In a laboratory instrument a fixed 60 mm fan draws air through the finned heat sink of a drawer that moves away from it and comes back, and this part leads the air from the fins to the fan. All places are from the fan's axis and the front face of the 2 mm bracket that carries the fan, which has a 57 mm air hole and screw holes at 50 mm pitch for 4.2 mm screws. With the drawer shut, the fins end 37 mm ahead, 85 mm wide and from 38 mm below the axis to 8 mm above it; above the fins the sink's solid base and a plate on it reach up to 28 mm above the axis, and the plate ends 36 mm ahead; the drawer's side walls end 36 mm ahead, a wall of the drawer whose top is 39 mm below the axis stands 26 to 29 mm ahead, and a cable passes 33 mm above. Modules stand at 98 mm pitch, and 3,600 shrouds are needed a year.

The fan is round and narrower than the sink, so without a duct it would draw much of its air from around the fins. The shroud widens from 62 mm square at the bracket to a mouth 92 mm wide and 69.6 mm high. It is 35 mm long, which leaves 1 mm to the drawer's side walls and the plate, and 2 mm to the fins, so the drawer shuts without touching it.

The mouth reaches 38 mm below the axis, to the fins' tips. The floor rises from there towards the fan and clears the drawer's wall by about 2 mm when the drawer is shut. As the drawer moves, that wall passes only 1 mm below the mouth's edge. The roof is almost level, because the cable runs just above it.

It is moulded in flame-retardant PC-ABS. Every side opens towards the mouth, so the part comes straight off its core with no slides. The 1.5 mm back plate has a 56.6 mm air hole and four 4.5 mm holes at the fan's pitch. One set of screws, driven through the open mouth, can then hold shroud, bracket and fan together.

The model, in build123d:

```python
"""Fan shroud. It leads from the fins of the shut drawer to the fan.

The origin is on the fan's axis at the bracket's front face; z runs ahead to the drawer, and y is up.
"""

from build123d import *

SIDES = (-1, 1)
CUT = Mode.SUBTRACT
DUCT_WALL, THROAT = 1.5, 62
SHROUD = (35, 92, 38, 31.6)
DRAWER_FAN = (60, 25, 50)


def grid(place, wide, long, z=0):
    return [place * Pos(a * wide / 2, b * long / 2, z) for a in SIDES for b in SIDES]


def drill(seats, d, depth):
    with Locations(*seats):
        Cylinder(d / 2, depth, align=(Align.CENTER, Align.CENTER, Align.MAX), mode=CUT)


def duct_form(length, wide, below, above, inset=0):
    with BuildPart() as form:
        with BuildSketch(Plane.XY.offset(inset)):
            RectangleRounded(THROAT - 2 * inset, THROAT - 2 * inset, 3 - inset)
        with BuildSketch(Plane.XY.offset(length)):
            with Locations((0, (above - below) / 2)):
                RectangleRounded(wide - 2 * inset, above + below - 2 * inset, 3 - inset)
        loft()
    return form.part


size = SHROUD

with BuildPart() as duct:
    add(duct_form(*size))
    add(duct_form(*size, DUCT_WALL), mode=CUT)
    drill([Pos(0, 0, DUCT_WALL)], DRAWER_FAN[0] - 3.4, DUCT_WALL)
    drill(grid(Pos(), DRAWER_FAN[2], DRAWER_FAN[2], DUCT_WALL), 4.5, DUCT_WALL)

result = duct.part
```
